The front half of a motor's housing is yours; a second cover closes the rear.

Origin: motor axis at its mounting face; lengths run rearward, in mm. The motor is 56.4 square. Its flange is 11 thick, with M4 threads right through on a 47.14 square; the front 5.4 of each is taken by other screws. Behind the flange it is 55 square as far as 43 and 55.5 square from there to its rear end at 54, and all four corners are recessed by 10.3 from the flange's sides. The rear cover begins at 41 with a matching outside. At top and bottom it has a springy tongue, inner face 29.3 from the axis, with a barb 6 wide and 0.8 high that catches 5.4 past the seam.

A machine body stands 31 to one side and the machine bed 32 below. The motor runs hot, up to about 80 °C inside. A V-0 rating is required. Plan for 6,000 a year.

V-0, heat near 80 °C and snap features point to moulded PC-ABS. The wall is 1.8 mm with 0.5° of draft.

Outside it measures 60.6 by 61.8 mm at the mounting face. That leaves 0.7 mm to the machine body, 1.1 mm to the bed and at least 0.17 mm beside the motor, at the tabs' tips.

The motor's recessed corners make room for fixing and centring. In two opposite corners, wells lead a driver down to a 3.5 mm floor on the flange, where an M4 × 8 screw takes 4.5 mm of free thread. In the other two, 4 mm lips centre the rear cover with 0.1 mm of play.

At top and bottom stands a tab, 16 mm wide and 1.1 mm thick, with a window for the barb. The window's edge is a 35° ramp: it takes up tolerances, and lets go at a firm pull.

The part in CadQuery (millimetres):

```python
"""Cover sleeve."""

from math import copysign, radians, tan
import cadquery as cq

CLEAR = {2: 2.4, 3: 3.4, 4: 4.5}
LEAD_IN = 0.4
CORNERS = ((1, -1), (1, 1), (-1, 1), (-1, -1))
MOULD_PLAY = 0.2
MOTOR_W = 56.4
MOTOR_FLANGE = 11
MOTOR_HOLE = 47.14 / 2
MOTOR_SCREWS = [(sx * MOTOR_HOLE, sy * MOTOR_HOLE) for sx, sy in CORNERS]
SLEEVE_SCREWS = MOTOR_SCREWS[::2]  # into the back of the same tapped holes
COVER_W = 60.6
COVER_H = 61.8
COVER_R = 6
COVER_WALL = 1.8
COVER_DRAFT = 0.5
SLEEVE_L = 41
SEAM_HALF = COVER_H / 2 - SLEEVE_L * tan(radians(COVER_DRAFT))
TAB_W, TAB_L, TAB_T, TAB_OUT = 16, 8.5, 1.1, 29.1
WELL_D, WELL_FLOOR = 7.4, 3.5
BARB_W, BARB_H, BARB_FROM, BARB_TO, BARB_RAMP = 6, 0.8, 2, 5.4, 35
SPIGOT_L, SPIGOT_T, SPIGOT_LEG, SPIGOT_PLAY = 4, 1.4, 9, 0.1  # in two corners of the seam


def rounded(width, height, radius):
    """A rectangle with rounded corners."""
    return cq.Sketch().rect(width, height).vertices().fillet(radius)


def downward(x, y, z):
    """A workplane that looks down from a point."""
    return cq.Workplane(cq.Plane((x, y, z), (1, 0, 0), (0, 0, -1)))


def cover_taper(start, length, inset=0.0):
    """A length of the one drafted tube that sleeve and motor cover share."""
    less = inset + start * tan(radians(COVER_DRAFT))
    return (
        cq.Workplane("XY")
        .placeSketch(rounded(COVER_W - 2 * less, COVER_H - 2 * less, COVER_R - less))
        .extrude(length, taper=COVER_DRAFT)
    )


def spigots():
    """Two corner lips that centre the cover on the sleeve; they stand in the motor's free corner recesses"""
    lips = cover_taper(SLEEVE_L, SPIGOT_L, COVER_WALL + SPIGOT_PLAY).faces(">Z").edges().chamfer(LEAD_IN)
    less = COVER_H / 2 - SEAM_HALF + COVER_WALL + SPIGOT_PLAY + SPIGOT_T
    inside = (
        downward(0, 0, SPIGOT_L)
        .placeSketch(rounded(COVER_W - 2 * less, COVER_H - 2 * less, COVER_R - less))
        .extrude(SPIGOT_L, taper=1)
    )
    legs = (
        cq.Workplane("XY")
        .pushPoints([(s * MOTOR_W / 2, s * MOTOR_W / 2) for s in (1, -1)])
        .rect(2 * SPIGOT_LEG, 2 * SPIGOT_LEG)
        .extrude(SPIGOT_L, taper=3)
    )
    return lips.cut(inside).intersect(legs)


def sleeve_skin():
    """The outside of the sleeve, with two tabs for the rear cover's tongues."""
    tab_sides = (
        cq.Workplane("XZ")
        .polyline([
            (TAB_W / 2, SLEEVE_L),
            (TAB_W / 2 - 0.6, SLEEVE_L + TAB_L),
            (-TAB_W / 2 + 0.6, SLEEVE_L + TAB_L),
            (-TAB_W / 2, SLEEVE_L),
        ])
        .close()
        .extrude(COVER_W, both=True)
    )
    skin = (
        cq.Workplane("XY", origin=(0, 0, SLEEVE_L))
        .rect(TAB_W + 1, 2 * TAB_OUT)
        .extrude(TAB_L, taper=COVER_DRAFT)
        .intersect(tab_sides)
        .union(cover_taper(0, SLEEVE_L))
        .union(spigots().translate((0, 0, SLEEVE_L)))
    )
    for x, y in SLEEVE_SCREWS:  # wells for the two screws
        skin = skin.cut(cq.Solid.makeCone(
            WELL_D / 2, WELL_D / 2 + 0.35, SLEEVE_L - MOTOR_FLANGE - WELL_FLOOR,
            cq.Vector(x, y, MOTOR_FLANGE + WELL_FLOOR),
        ))
    return skin


def tab_window(side, reach):
    """The barb rests on a ramp through the tab's whole thickness, which takes up the tolerances and lets go at a firm pull"""
    inner, tip, low = TAB_OUT - TAB_T - 0.3, TAB_OUT + MOULD_PLAY - BARB_H, SLEEVE_L + BARB_FROM - 0.5
    foot, top = [(y, SLEEVE_L + BARB_TO + 0.05 + (y - tip) / tan(radians(BARB_RAMP))) for y in (inner, TAB_OUT)]
    edge = [(inner, low), foot, top, (inner + reach, top[1]), (inner + reach, low)]
    return (
        cq.Workplane("YZ")
        .polyline([(side * y, z) for y, z in edge])
        .close()
        .extrude(BARB_W / 2 + 0.3, both=True)
    )


room = cover_taper(0, SLEEVE_L, COVER_WALL)
for x, y in MOTOR_SCREWS:  # in the motor's corner recesses: two screw bosses, and two shelves under the lips
    room = room.cut(
        downward(x + copysign(5, x), y + copysign(5, y), SLEEVE_L)
        .placeSketch(rounded(20.6, 20.6, 5.3))
        .extrude(SLEEVE_L - MOTOR_FLANGE if (x, y) in SLEEVE_SCREWS else COVER_WALL, taper=COVER_DRAFT)
    )
for x, y in SLEEVE_SCREWS:
    room = room.union(cq.Workplane(obj=cq.Solid.makeCone(
        CLEAR[4] / 2, CLEAR[4] / 2 - 0.1, WELL_FLOOR, cq.Vector(x, y, MOTOR_FLANGE)
    )))
room = room.cut(  # roots of the tabs
    cq.Workplane("XY", origin=(0, 0, SLEEVE_L - 2.5))
    .pushPoints([(0, -TAB_OUT), (0, TAB_OUT)])
    .box(TAB_W, 2 * TAB_T, 2.5, centered=(True, True, False))
)
room = room.union(
    cq.Workplane("XY", origin=(0, 0, SLEEVE_L))
    .rect(TAB_W + 2, 2 * (TAB_OUT - TAB_T))
    .extrude(TAB_L + 1, taper=COVER_DRAFT)
)

result = sleeve_skin().cut(room).cut(tab_window(1, 2)).cut(tab_window(-1, 2))
```
